The front of a mains-powered soldering station needs a frame that hides the sawn edge of its metal shell and holds the control panel in place.

- Datum: the middle of the shell's lower front edge. The front leans back 13 degrees.
- Shell: 146 mm wide and 109 mm high, corners of 6 mm radius, with a crown that rises 10 mm more in the middle of the top.
- Panel: lies on the sawn edge, 1.77 mm thick with its film.
- Controls: within 60 mm each side of the middle, and from 14 to 96 mm up the slope. They must stay free.
- Screws: four 3.5 mm tapping screws, horizontal, 68 mm each side of the middle, 5 and 104 mm up. Heads are 6.6 mm wide and 2.9 mm high.
- Flame-retardant; no sharp edges.
- 1,200 a year; one small dedicated tool is affordable.

A frame that follows a crowned outline on a leaning face would take long milling each time. At 1,200 a year one mould carries it, in flame-retardant ABS.

The section is a channel with walls of 2 to 2.5 mm, open to the rear, so there is no thick rim to sink. The outer wall laps 3.5 mm over the shell with 0.5 mm of play and hides the saw cut. The inner wall presses on the panel. The rim covers 10 mm all round, which leaves a window 126 mm wide for the controls.

The mould opens along the screws and not square to the face, so the four holes need no slides, and the walls have 1.5 degrees of draft. Pads behind the screws carry their clamping force to the panel. The heads sit in 7 mm recesses, 4.2 mm above the sawn face, and so end about level with the 7 mm front. Its outer edge is rounded to 4.5 mm. That alone would miss the need for no sharp edges, so the window, the recesses, the skirt's rear edge and the round ears at the screws are rounded to 0.5 mm, and the small step in the outer wall, which is only 0.5 mm wide, to 0.3 mm. The skirt's inner edge stays plain: it lies 0.5 mm from the shell, where no finger reaches. The ears stand 0.8 mm in front of the rim, and at the corners over 2 mm out of the 4.5 mm rounding. Level with the rim they would run out into it, and leave no wall there to round. The mould parts where the rounding of the skirt begins, about 0.5 mm from its rear edge.

The part in CadQuery (millimetres):

```python
"""Bezel."""

from math import cos, radians, sin, tan
import cadquery as cq

X = cq.Vector(1, 0, 0)
Y = cq.Vector(0, 1, 0)
SHELL_W = 146
SHELL_H = 109
SHELL_R = 6
LEAN = 13
CROWN_W, CROWN_H = 88, 10
CROWN_R = CROWN_W ** 2 / 8 / CROWN_H + CROWN_H / 2
PORTS = [(y, z) for y in (-68, 68) for z in (5, SHELL_H - 5)]
PANEL_T, OVERLAY_T = 1.52, 0.25
BEZEL_SKIRT, BEZEL_FRONT, BEZEL_WALL, BEZEL_PLAY, BEZEL_RIM, BEZEL_SEAT, DRAFT = 3.5, 7, 2, 0.5, 10, 4.2, 1.5
BEZEL_BLEND, BEZEL_BAND, BEZEL_EAR = 4.5, 0.5, 12
BEZEL_EDGE, BEZEL_STEP_EDGE, BEZEL_EAR_RISE = 0.5, 0.3, 0.8  # no sharp edges; the ears stand out of the rim, so that they can be rounded all round
FACE = cq.Plane(origin=(0, 0, 0), xDir=-Y, normal=(-cos(radians(LEAN)), 0, sin(radians(LEAN))))
FRONT = cq.selectors.DirectionMinMaxSelector(FACE.zDir, True)
REAR = cq.selectors.DirectionMinMaxSelector(FACE.zDir, False)


def station_outline(plane, grow=0.0, stretch=1.0):
    """The station's section with its crown, grown all round; stretch gives it on the leaning face."""
    side, low, high = SHELL_W / 2 + grow, -grow, SHELL_H * stretch + grow
    corner = SHELL_R + grow if grow > -4 else BEZEL_RIM + 1.5 + grow
    top, r = (SHELL_H + CROWN_H) * stretch + grow, CROWN_R / stretch + grow
    half = (r ** 2 - (r - CROWN_H * stretch) ** 2) ** 0.5
    return (
        cq.Workplane(plane)
        .moveTo(corner - side, low)
        .lineTo(side - corner, low)
        .tangentArcPoint((corner, corner))
        .lineTo(side, high - corner)
        .tangentArcPoint((-corner, corner))
        .lineTo(half, high)
        .threePointArc((0, top), (-half, high))
        .lineTo(corner - side, high)
        .tangentArcPoint((-corner, -corner))
        .lineTo(-side, low + corner)
        .tangentArcPoint((corner, -corner))
        .close()
        .val()
    )


def leaning_outline(grow, high):
    """The station's section at this height above the leaning face."""
    stretch = 1 / cos(radians(LEAN))
    plane = cq.Plane(origin=(-high * stretch, 0, 0), xDir=FACE.xDir, normal=FACE.zDir)
    return station_outline(plane, grow, stretch)


def drafted(grow, way, low, high, blend=0):
    """A prism of that section between two heights; it widens toward way (1: the rear). blend rounds its front edge."""
    narrow = grow - way * (high - low) * tan(radians(DRAFT))
    prism = cq.Workplane(obj=cq.Solid.makeLoft([leaning_outline(grow, low), leaning_outline(narrow, high)], True))
    return rounded(prism, FRONT, blend) if blend else prism


def rounded(piece, end, r):
    """The piece with the edges of its front face (end FRONT) or rear face (end REAR) rounded."""
    return piece.faces(end).edges().fillet(r)


def rounded_openings(piece, r):
    """The piece with the edges of the openings in its foremost faces rounded."""
    edges = [edge for face in piece.faces(FRONT).vals() for edge in face.innerWires()[0].Edges()]
    return piece.newObject(edges).fillet(r)


def leaning_slab(low, high):
    return cq.Workplane(FACE).workplane(offset=low).rect(400, 400).extrude(high - low)


def bezel_room():
    """What the mould's core forms: the seat of the face plate, and the groove between the bezel's two walls."""
    seat, roof = PANEL_T + OVERLAY_T, BEZEL_FRONT - BEZEL_WALL
    room = drafted(BEZEL_PLAY, 1, -BEZEL_SKIRT, roof, BEZEL_BLEND - BEZEL_WALL)
    room = room.cut(drafted(BEZEL_WALL - BEZEL_RIM, -1, seat, BEZEL_FRONT))
    for y, z in PORTS:
        pad = cq.Solid.makeCone(7.4, 6.6, 30, cq.Vector(z * tan(radians(LEAN)) - 18, y, z), X)
        room = room.cut(cq.Workplane(obj=pad).intersect(leaning_slab(seat, BEZEL_FRONT)))
    return room


def bezel_seat(y, z):
    return cq.Vector(z * tan(radians(LEAN)) - BEZEL_SEAT / cos(radians(LEAN)), y, z)


room = bezel_room()
overlap = BEZEL_SKIRT / 2  # the front part ends inside the band, clear of the band's rounded rear edge
bezel = drafted(BEZEL_PLAY + BEZEL_WALL - overlap * tan(radians(DRAFT)), 1, -overlap, BEZEL_FRONT, BEZEL_BLEND)
bezel = bezel.union(
    rounded(drafted(BEZEL_PLAY + BEZEL_WALL + BEZEL_BAND, 1, -BEZEL_SKIRT, 0, BEZEL_STEP_EDGE), REAR, BEZEL_EDGE)
)
bezel = bezel.cut(drafted(-BEZEL_RIM, -1, 0, BEZEL_FRONT + 1))
bezel = rounded_openings(bezel, BEZEL_EDGE)  # the window
for y, z in PORTS:  # a round ear at each screw
    ear = cq.Solid.makeCone(BEZEL_EAR / 2 + 0.2, BEZEL_EAR / 2 - 0.2, 12, bezel_seat(y, z) + X * 6, -X)
    ear = cq.Workplane(obj=ear).intersect(leaning_slab(1, BEZEL_FRONT + BEZEL_EAR_RISE))
    bezel = bezel.union(rounded(ear, FRONT, BEZEL_EDGE))
for y, z in PORTS:
    bezel = bezel.cut(cq.Workplane(obj=cq.Solid.makeCone(3.5, 3.7, 8, bezel_seat(y, z), -X)))
    bezel = bezel.cut(cq.Workplane(obj=cq.Solid.makeCylinder(3.8 / 2, 5, bezel_seat(y, z), X)))
bezel = rounded_openings(bezel, BEZEL_EDGE)  # the recesses
bezel = bezel.cut(room)

result = bezel
```
